The electronics of a floating drone go in through a square opening in its belly, shut by a thin aluminium plate. Design the seal between plate and plastic hull.

- The hull has a groove round the opening. Its inner side is a 124.4 mm square with 6.2 mm corners, its outer side a 130 mm square with 9 mm corners. It is 1.3 mm deep, and the plate closes it flat, stopping on the hull.
- Twelve M2.5 screws, up to 46 mm apart, stand outside the groove. The plate is only 1.5 mm thick and must not bow between them.
- IP67, in sea water.
- The plate is fitted from below, so the seal must not drop out while the opening is up.
- 1,000 a year.

A 1.5 mm plate with screws 46 mm apart cannot press hard on a seal, so the material has to be soft: closed-cell sponge. It is 2 mm thick in a groove 1.3 mm deep, a squeeze of 35 %, and the plate still stops on the hull.

The strip is 2.5 mm wide, which leaves 0.15 mm on each side in the 2.8 mm groove. Its section is 5.0 mm2, and the closed groove holds only 3.6 mm2. Solid rubber of that section would not go in and would lift the plate; sponge gives up the difference in its cells.

I cut it as one closed ring, with corners that follow the groove, because a joint in a strip is where such seals leak. A steel-rule die does that from sheet in one stroke. The sheet has an adhesive back, so the ring stays in the groove overhead. It lies wholly inside the screws, and their holes need no seals.

The part in FreeCAD (millimetres):

```python
"""Belly gasket."""

import FreeCAD as App
import Part
from FreeCAD import Vector

BELLY_GASKET_T = 2
BELLY_GASKET_W = 2.5
BELLY_OPENING = (122, 122, 5)
BELLY_GROOVE = (1.2, 4)


def rounded(z, height, width, length, corner, grow=0):
    w = width + 2 * grow
    l = length + 2 * grow
    block = Part.makeBox(w, l, height, Vector(-w / 2, -l / 2, z))
    uprights = [e for e in block.Edges if e.BoundBox.ZLength > height / 2]
    return block.makeFillet(corner + grow, uprights)


def band(z, height, size, inner, outer):
    """The strip between two offsets of a rounded rectangle."""
    return rounded(z, height, *size, outer).cut(rounded(z, height, *size, inner))


BELLY_GASKET_EDGES = [(sum(BELLY_GROOVE) + side * BELLY_GASKET_W) / 2 for side in (-1, 1)]

gasket = band(0, BELLY_GASKET_T, BELLY_OPENING, *BELLY_GASKET_EDGES)

result = gasket
Part.show(result)
```
